Users will plug standard hitch accessories into the back of a 193 kg rover. This is the socket that takes them.

The shank is 2 inches square (50.8 mm) and needs at least 110 mm of depth. A level 5/8 inch pin crosses it 63.5 mm inside the mouth.

Take the steel mounting plate as datum: the socket is fixed to it for good and points rearward, and its mouth may lie at most 150 mm from it. A 30 mm square steel bumper bar is fixed to each side, centred 30 mm from the plate.

The drive can pull 1,700 N through the pin. A recovery pull of 1,100 N on one bumper bar acts 156 mm to the side of the socket's centre line. It lives in mud and road salt. Annual quantity: 50.

A square shank asks for a square tube, and a standard one comes close enough to need no machining inside, if it is ordered with its inside weld seam removed. I take 60 × 60 × 3 mm in S235, whose 54 mm bore gives the shank 3.2 mm of play. A seam left in, or a tube at the tight end of its tolerances, can use most of that up, so each sawn length must pass a sharp-edged 51.2 mm square gauge before it is welded. A 4 mm wall would hold the shank closer, but its 4 mm inside corners would foul a sharp-edged one by 0.8 mm. With 3 mm, sharp edges clear the corners by 1.0 mm, which leaves room for the powder coat. The price is more rattle, which a common U-bolt hitch clamp stops. The tube welds directly to the plate and bars. I ask the designer of the plug that closes the unused mouth to fit it to the 54 mm bore.

The tube is sawn to 128 mm. That takes the shank and stays within the room behind the plate. A 16.5 mm cross hole is drilled level through both walls, 64.5 mm from the plate. Its edge clears the bumper bars by 11 mm.

Loads are modest for this section. The pin presses on two 3 mm walls with 1,700 / (2 × 3 × 15.9) = 18 MPa. A one-sided recovery pull bends the tube by 172 N m, about 15 MPa. At the tube's side the bar's moment is 1,100 × 0.126 = 139 N m, under half of the 306 N m that EN 1993-1-8 gives for the 3 mm wall there.

Powder coating follows once the whole bumper is welded.

The part in CadQuery (millimetres):

```python
"""Hitch receiver. z = 0 lies on the mounting plate, z points rearward and x is level."""

import cadquery as cq

RECEIVER_W, RECEIVER_WALL, RECEIVER_L = 60, 3, 128  # SAE J684 receiver for a 2 inch square shank; a 4 mm wall's corners would foul sharp edges
HITCH_PIN, PIN_DEPTH = 16.5, 63.5  # level 5/8 inch pin, 2 1/2 inch inside the mouth


def square_tube(width, wall, length):
    bore_w = width - 2 * wall
    bore = cq.Workplane("XY").rect(bore_w, bore_w).extrude(length).edges("|Z").fillet(wall)
    return cq.Workplane("XY").rect(width, width).extrude(length).edges("|Z").fillet(2 * wall).cut(bore)


tube = square_tube(RECEIVER_W, RECEIVER_WALL, RECEIVER_L)
pin_hole = (
    cq.Workplane("YZ", origin=(0, 0, RECEIVER_L - PIN_DEPTH))
    .circle(HITCH_PIN / 2)
    .extrude(RECEIVER_W, both=True)
)
receiver = tube.cut(pin_hole)

result = receiver
```
